On a rotating arm, a carbon brush has to be pressed down on a copper track with 3 to 5 N, from new until 2.5 mm have worn off, and this spring both carries and presses it; 9,000 a year. Taking the arm's axis and the track's surface as datum, the arm's top is at height 40 mm and ends at radius 61.5, with M4 screws at radii 27 and 40, and the brush holder's top is at height 32, starting at radius 80, with two M4 screws at radius 86, 5.5 mm to each side. The brush acts at radius 99 mm, holder and brush weigh 0.6 N, cooling fins stand 24 mm apart on the holder, and a separate lead carries the current.

The force may fall by only 2 N over 2.5 mm, which asks for a soft spring of less than 0.8 N/mm. A leaf does that and guides the holder as well. Phosphor bronze keeps its set beside warm windings, and 9,000 a year suit a strip tool.

The leaf is 0.61 mm thick and 20 mm wide, so it clears the fins by 2 mm at each side. It bends between the edge of the outer arm screw's head, at radius 44, and the holder at 80, at about 0.72 N/mm. Its knee is bent 10° further when free than as drawn, which is 6 mm at the brush: 4.3 N, and 4.9 N with the weight. After 2.5 mm of wear 3.1 N are left. A leaf twice as thick would be eight times as stiff and lose 14 N.

A 45° crank takes up the 8 mm between arm and holder. Even across the hole at radius 40, 4.3 N x 59 mm over 0.96 mm³ is only 265 MPa.

The model, in build123d:

```python
"""Brush spring. Cranked leaf, drawn as it sits; with the holder's weight it presses a new brush on the track with 4.9 N, and one that has worn by 2.5 with 3.1 N."""

from math import acos, tan
from build123d import *

CLEAR = {3: 3.4, 4: 4.5, 5: 5.5, 6: 6.6, 8: 9}
ARM_Z = 32
ARM_T = 8
ARM_TOP = ARM_Z + ARM_T
ARM_SCREWS = [27, 40]
LEAF_T, LEAF_W, LEAF_ROOT, LEAF_KNEE, LEAF_TIP, LEAF_BEND, LEAF_CORNER = 0.61, 20, 20, 63, 93, 2.5, 1.5
HOLDER_T = 6
HOLDER_SCREW = (86, 5.5)
BRUSH_H = 26
HOLDER_TOP = BRUSH_H + HOLDER_T
SIDES = (-1, 1)


def left_of(heading):
    return Vector(-heading.Y, heading.X)


def folded(plane, points, t, radius=None):
    """Section of sheet that is bent along the points; the metal lies left of their way."""
    line = [Vector(*p) for p in points]
    ways = [(b - a).normalized() for a, b in zip(line, line[1:])]
    with BuildSketch(plane) as section:
        with BuildLine():
            for offset in (0, t):
                here = line[0] + left_of(ways[0]) * offset
                for corner, before, after in zip(line[1:], ways, ways[1:]):
                    outside = before.cross(after).Z > 0
                    setback = ((radius or t) + t * outside) * tan(acos(before.dot(after)) / 2)
                    start = corner - before * setback + left_of(before) * offset
                    Line(here, start)
                    here = corner + after * setback + left_of(after) * offset
                    TangentArc(start, here, tangent=before)
                Line(here, line[-1] + left_of(ways[-1]) * offset)
            for end in (0, -1):
                Line(line[end], line[end] + left_of(ways[end]) * t)
        make_face()
    return section.sketch


path = [(LEAF_ROOT, ARM_TOP), (LEAF_KNEE, ARM_TOP), (LEAF_KNEE + ARM_TOP - HOLDER_TOP, HOLDER_TOP), (LEAF_TIP, HOLDER_TOP)]
with BuildPart() as leaf:
    extrude(folded(Plane.XZ, path, LEAF_T, LEAF_BEND), amount=LEAF_W / 2, both=True)
    chamfer(leaf.edges().filter_by(Axis.Z), LEAF_CORNER)
    with Locations(*[(r, 0) for r in ARM_SCREWS], *[(HOLDER_SCREW[0], s * HOLDER_SCREW[1]) for s in SIDES]):
        Hole(CLEAR[4] / 2)

result = leaf.part
```
